- Joins the handle on an isolator's cover to the switch, and holds the cover shut in ON. The cover may fit one way up only.
- Datum: handle axis at the cover's face, z outward; angles anticlockwise from the right, in OFF. Cover error ±1.6 mm along z.
- Shaft: steel bar, 8 mm along 0° x 5 mm, ending at z -4.3; insulate it from the hand (690 V).
- Switch cap: 13.8 mm hole, slots 5.2 mm wide at 90° and 10.2 mm at 270°, to radius 10.2. Shoulder's underside z -11.9; wheel below at -18.2.
- Locking plate: 15.2 mm bore, z -5 to 1, 12 x 2 O-ring; then a 12.4 mm hole. Stop tooth below, 105° to 165°, to z -7.6.
- Handle: surrounds the part from z 3.3, grips it from z 18 to 30; one angle, 2.2 mm tapping screw.
- 90° clockwise to ON; 4.5 N m forced; 150 N pull in ON.
- Hosed, -25 to +40 °C; 10,000 a year.

Glass-filled polyamide insulates the shaft from the hand, and moulding forms socket, lugs and flats in one piece; side cores free the lugs.

- **Socket.** A 10 x 8 mm funnel leads the shaft in. The socket ends 1.8 mm beyond the shaft, more than the cover's 1.6 mm error.
- **Lugs.** They are 4 and 9 mm wide and pass the slots in OFF. In ON they overlap the shoulder by 2.8 mm. The narrow one alone would see 150 N x 1.9 mm / 3.8 mm³ = 75 MPa.
- **Flange.** Its 151° gap gives the tooth a quarter turn plus 0.5° at each end. The loose handle can't turn half round, so the unlike lugs let the cover on one way up only.
- **Neck.** The step from 15 to 12 mm seats the O-ring, squeezed to 1.6 mm.
- **Handle end.** Three flats fit one way. Across 9 mm, 4.5 N m gives about 4500 / (0.208 x 9³) = 30 MPa. The screw hole is blind, so water stops there.

CAD program (CadQuery, mm):

```python
"""Driver. Couples handle and shaft. In ON its lugs lie behind the cap's shoulder and hold the cover shut."""

from math import radians, tan
import cadquery as cq

DRAFT = 0.6
PLAY = 0.2
FRONT = 100
BRACKET_TOP = 23
BOSS_L = 5
DRIVER_D, JOURNAL_D, DRIVER_NECK, DRIVER_SQUARE = 13, 15, 12, 9
DRIVER_NOSE, DRIVER_STEP, DRIVER_SHOULDER, SOCKET_Z, DRIVER_TOP = -16.5, -1.6, 5, 18, 30
FLANGE_D, FLANGE_T, FLANGE_TOP = 23, 2.4, -BOSS_L - PLAY
TOOTH_AT, TOOTH_ARC, OVERTRAVEL = 105, 60, 0.5  # a tooth of the locking plate keeps the driver to its quarter turn
LUG_R, LUG_H, LUG_LEAD, LUGS = 9.7, 3, 1.2, [(90, 4), (270, 9)]  # with that tooth, unlike widths let the cover on one way up only
FUNNEL, FUNNEL_L = (10, 8, 2.4), 2.5
END_WALL = 2.5
FLOAT = 1.6  # the welded box may set the cover so much nearer to the switch, or further off
SHAFT_W = 8
SHAFT_T = 5
SHAFT_EDGE = 0.5
SHAFT_L = 70
SHAFT_Z = BRACKET_TOP + END_WALL + PLAY
HUB_SLOT = (SHAFT_W + 0.1, SHAFT_T + 0.1, SHAFT_EDGE)
THROW = 90


def between(x0, x1, y0, y1):
    return [(x0, y0), (x1, y0), (x1, y1), (x0, y1)]


def rounded(width, height, radius):
    return cq.Sketch().rect(width, height).vertices().fillet(radius)


def lugs(section, radius):
    """Both lugs of the driver; section lists the heights, and what each side gains there."""
    pair = cq.Workplane()
    for angle, width in LUGS:
        outline = [(side * (width / 2 + gain), z) for side in (1, -1) for z, gain in section[::side]]
        lug = cq.Workplane("YZ").polyline(outline).close().extrude(2 * radius)
        pair = pair.union(lug.rotate((0, 0, 0), (0, 0, 1), angle))
    return pair.intersect(cq.Workplane().cylinder(FRONT, radius))


lean, parting, socket = tan(radians(DRAFT)), FLANGE_TOP - FLANGE_T, SHAFT_Z + SHAFT_L + FLOAT + PLAY - FRONT
driver = (
    cq.Workplane("XZ")
    .polyline([(0, DRIVER_NOSE), (DRIVER_D / 2 - 0.1, DRIVER_NOSE), (DRIVER_D / 2, parting), (JOURNAL_D / 2, parting),
               (JOURNAL_D / 2, FLANGE_TOP), (JOURNAL_D / 2 - 0.04, DRIVER_STEP), (DRIVER_NECK / 2, DRIVER_STEP),
               (DRIVER_NECK / 2 - lean * (DRIVER_TOP - DRIVER_STEP), DRIVER_TOP), (0, DRIVER_TOP)])
    .close()
    .revolve(360, (0, 0), (0, 1))
    .edges("<Z")
    .chamfer(0.4)
)

flange = (  # flange, with a gap for the stop tooth
    cq.Workplane("XZ")
    .polyline(between(DRIVER_D / 2, FLANGE_D / 2, parting, FLANGE_TOP))
    .close()
    .revolve(360 - TOOTH_ARC - THROW - 2 * OVERTRAVEL, (0, 0), (0, 1))
    .rotate((0, 0, 0), (0, 0, 1), TOOTH_AT + TOOTH_ARC + THROW + OVERTRAVEL)
)
driver = driver.union(flange)

flat = (
    cq.Workplane()
    .box(3, DRIVER_NECK, DRIVER_TOP, centered=(False, True, False))
    .rotate((0, 0, 0), (0, 1, 0), -DRAFT)
    .translate((DRIVER_SQUARE / 2, 0, DRIVER_SHOULDER))
)
for angle in (90, 180, 270):
    driver = driver.cut(flat.rotate((0, 0, 0), (0, 0, 1), angle))

driver = driver.union(lugs([(0, -LUG_LEAD), (1.5 * LUG_LEAD, 0), (LUG_H, 0)], LUG_R).translate((0, 0, DRIVER_NOSE)))

shaft_socket = (  # a quarter turn out of step, it won't go on the shaft
    cq.Workplane("XY", origin=(0, 0, socket))
    .placeSketch(rounded(SHAFT_W + 0.1, SHAFT_T + 0.04, SHAFT_EDGE))
    .extrude(-(socket - DRIVER_NOSE), taper=-DRAFT)
)
funnel = (  # lead-in
    cq.Workplane("XY", origin=(0, 0, DRIVER_NOSE))
    .placeSketch(rounded(*FUNNEL), rounded(*HUB_SLOT).moved(cq.Location(cq.Vector(0, 0, FUNNEL_L))))
    .loft()
)
bores = (  # core, and the screw's blind pilot hole
    cq.Workplane("XZ")
    .polyline([(0, socket), (2.3, socket), (1.9, SOCKET_Z + 0.5), (0, SOCKET_Z + 0.5)])
    .close()
    .polyline([(0, DRIVER_TOP - 9), (0.84, DRIVER_TOP - 9), (0.93, DRIVER_TOP), (0, DRIVER_TOP)])
    .close()
    .revolve(360, (0, 0), (0, 1))
)

result = driver.cut(shaft_socket).cut(funnel).cut(bores)
```
